We need the top member of a hand-carried frame rack. It ties two upright sides together and carries two folding handles. Datum: middle of its underside, front negative.

- Side faces stand 99 mm left and right. M4 screws enter each end at 52.5 mm before and behind the middle, 6 mm up, reaching 8.5 to 11 mm in.
- Each handle is a U of 6 mm rod, 96 mm wide overall. It turns on a 3 mm rod, 111 mm long with one end knurled to 3.2 mm, that runs front to back 20 mm either side of the middle, 7.2 mm up. The handle's tail sweeps a 4 mm radius, and the handle folds outward to lie flat.
- A gripper needs a space 22 mm wide on the centreline, open from the front to 22 mm before the middle.
- Another rack stacks 12.9 mm above the underside.

Each handle lifts 80 N. Washed in water with neutral detergent. 2,000 a year.

A channel suits this: the rims hold the pivots and screws, and the handles lie between them. I extrude it in 6063-T6, saw it to 198 mm, then mill, drill and anodise it.

The rims are 98 mm apart inside, which gives each handle leg 1 mm of room. They are 7 mm thick, enough for M4 threads in their ends, tapped 12.5 mm deep. The channel is 12 mm high, under the rack above. Its 2.5 mm floor lies 4.7 mm below the pivots, so the tails swing clear.

The gripper notch is 25 mm wide and ends 14 mm before the middle. It cuts the front rim, so I check the rear rim alone: 80 × 79 = 6,320 N·mm over 148 mm³ at a pivot hole is 43 MPa, far below yield. The 3.05 mm pivot holes pass the plain rod and grip its knurl.

The part in build123d (millimetres):

```python
"""Top tray."""

from build123d import *

EDGE_R = 0.4  # corners of the extruded sections
FRAME_FLATS, FRAME_PLAY = 212, 2
SLOT_DEPTH = 8
SPAN = FRAME_FLATS + FRAME_PLAY - 2 * SLOT_DEPTH  # between the side faces
TRAY_SCREW = 4
TRAY_W, TRAY_H, TRAY_FLOOR, RIM = 112, 12, 2.5, 7
NOTCH_W, NOTCH_DEPTH = 25, 42
NOTCH_R = 1.5  # the cutter's corner
RIM_Y = [-(TRAY_W - RIM) / 2, (TRAY_W - RIM) / 2]
TRAY_THREAD, TRAY_CORE_D, TRAY_CORE = 12.5, 3.3, 15
BAR_W = 19
BAR_T = 3
BAR_RIB_W, BAR_RIB_H = 7, 4.5
ROD_X, ROD_H = 20, 7.2
ROD_HOLE_D = 3.05
TRAY_HALF = [(TRAY_W / 2, 0), (TRAY_W / 2, TRAY_H), (TRAY_W / 2 - RIM, TRAY_H), (TRAY_W / 2 - RIM, TRAY_FLOOR)]
BAR_HALF = [(BAR_RIB_W / 2, -BAR_RIB_H), (BAR_RIB_W / 2, 0), (BAR_W / 2, 0), (BAR_W / 2, BAR_T)]
TRAY_SECTION, BAR_SECTION = (half + [(-y, z) for y, z in reversed(half)] for half in (TRAY_HALF, BAR_HALF))

with BuildPart() as tray:
    with BuildSketch(Plane.YZ) as section:
        Polygon(*TRAY_SECTION, align=None)
        fillet(section.vertices(), EDGE_R)
    extrude(amount=SPAN / 2, both=True)
    with BuildSketch():  # room for the machine's gripper
        with Locations((0, -TRAY_W / 2)):
            RectangleRounded(NOTCH_W, 2 * NOTCH_DEPTH, NOTCH_R)
    extrude(amount=TRAY_H, mode=Mode.SUBTRACT)
    with Locations(*[Plane.XZ * Pos(s * ROD_X, ROD_H) for s in (-1, 1)]):
        Hole(ROD_HOLE_D / 2)
    with Locations(*[Pos(s * SPAN / 2, y, TRAY_H / 2) * Rot(Y=s * 90) for s in (-1, 1) for y in RIM_Y]):
        Hole(TRAY_SCREW / 2, TRAY_THREAD)
        Hole(TRAY_CORE_D / 2, TRAY_CORE)

result = tray.part
```
